- The walking surface under an exoskeleton's foot plate.
- Foot plate outline, x from its inner edge and y to the rear, corners rounded: (144, 56), (98, 88), (16, 88), (2, −10), (−2, −150), (8, −220), (96, −216), (118, −150), (114, −98), (144, −58).
- It is bonded to a 2 mm foam layer. In that layer lie two flat force sensors, 40 mm across, at (56, −150) and (56, 36), which must feel the floor through this part.
- The plate's metal edge should not scrape floors or furniture.
- Load: 1,285 N when one foot carries wearer and machine, with scuffing at each step.
- Clinic floors, sometimes damp.
- 200 a year, left and right feet.

Grip, wear and flexibility decide this part. Natural rubber grips smooth floors and stands scuffing. At 3 mm it is thick enough to wear for a while, yet still bends over the sensors, so heel and toe loads reach them instead of being bridged.

The outline is the foot plate's, enlarged by about 1.5 mm. This small overhang meets skirting boards and the other foot before the metal edge does.

Both faces are plain and there are no holes. A blank turned over is then the opposite foot, so one cutting shape makes all 200. It is cut from sheet, since a moulded profile would need a tool for each side. How well the plain surface grips a damp floor is still to be tested.

The model, in CadQuery:

```python
"""Tread."""

import cadquery as cq

TREAD_T = 5
SENSOR_T = 2
TOE, HEEL = -220, 88
SOLE_W, FOOT_MID = 144, 56                # across the foot plate from its inner edge


def sole_edge(grow=0):
    """The sole from the ankle round the heel and the toe, with x across from its inner edge and y to the rear."""
    return [(SOLE_W + grow, 56 + grow, 12), (FOOT_MID + 42 + grow, HEEL + grow, 26), (FOOT_MID - 40 - grow, HEEL + grow, 26), (2 - grow, -10, 200), (-2 - grow, -150, 200), (8 - grow, TOE - grow, 40), (96 + grow, TOE - grow + 4, 50),
            (118 + grow, -150, 150), (114 + grow, -98, 40), (SOLE_W + grow, -58 - grow, 24)]


flat = sole_edge(1.5)
t = TREAD_T - SENSOR_T

result = cq.Workplane("XY").polyline([(x, y) for x, y, _ in flat]).close().extrude(t)
for x, y, r in flat:
    result = result.edges(cq.selectors.NearestToPointSelector((x, y, t / 2))).fillet(r)
```
